- Holds up the hose that feeds a robot's turning gripper, so that it hangs in a free loop beside the wrist motor.
- Datum: the top of the outer arm.
- Below: a 6 mm foot plate, 76 × 40 mm, screwed to the arm with its screws 28 mm to each side of the post's middle.
- Above: a 6 mm cap, 30 mm square, with a clamp whose hose axis lies 20 mm over it.
- The hose, 24 mm thick, must be held 227 mm above the datum. The motor beside it rises 98 mm.
- Load: the hose's swing, and a snag of 100 N in any direction.
- Indoors, dusty. 150 a year.

The height settles the length: 227 − 6 − 6 − 20 = 195 mm.

For the section I take 30 × 30 × 3 mm square tube in S235. The snag can come from any side, and a square tube is equally stiff both ways. At the foot it makes 100 × 0.22 = 22 N m. With its rounded corners the tube has a section modulus of 2,410 mm³, which makes about 9 MPa. A snag along the diagonal, where the modulus is 1,890 mm³, makes about 12 MPa. Both are far below yield.

The 30 mm outside matches the cap, which then closes the tube against dust with one weld round its edge. It also leaves 13 mm from the tube's side to each foot screw's centre, enough for an M6 head.

A 3 mm wall welds to 6 mm plates without burning through. The part is two square saw cuts, with no holes.

The model, in build123d:

```python
"""Hose post. z = 0 is the tube's lower end, on the foot plate, 6 mm above the top of the outer arm."""

from functools import cache
from build123d import *

POST = 30
POST_WALL = 3
TUBE_R = 5
HOSE_POST_H = 195
UP, DOWN = (0, 0, 1), (0, 0, -1)
WEST = (-1, 0, 0)
CUT = Mode.SUBTRACT


def boss(points, d, length, way=UP, mode=Mode.ADD):
    with Locations(*[Plane(p, z_dir=way) for p in points]):
        Cylinder(d / 2, length, align=(Align.CENTER, Align.CENTER, Align.MIN), mode=mode)


def drill(points, d, depth, way=DOWN):
    boss(points, d, depth, way, CUT)


def rectangle(w, h, radius, wall=0, plane=Plane.XY):
    """A rounded rectangle, or with a wall the section of a hollow tube."""
    with BuildSketch(plane) as sketch:
        RectangleRounded(w, h, radius)
        if wall:
            RectangleRounded(w - 2 * wall, h - 2 * wall, radius - wall, mode=CUT)
    return sketch.sketch


def post(height, clamps=()):
    with BuildPart() as part:
        extrude(rectangle(POST, POST, TUBE_R, POST_WALL), height)
        for z in clamps:
            drill([(POST / 2, 0, z)], 6, POST_WALL, WEST)
    return part.part


@cache
def make_hose_post():
    return post(HOSE_POST_H)


result = make_hose_post()
```
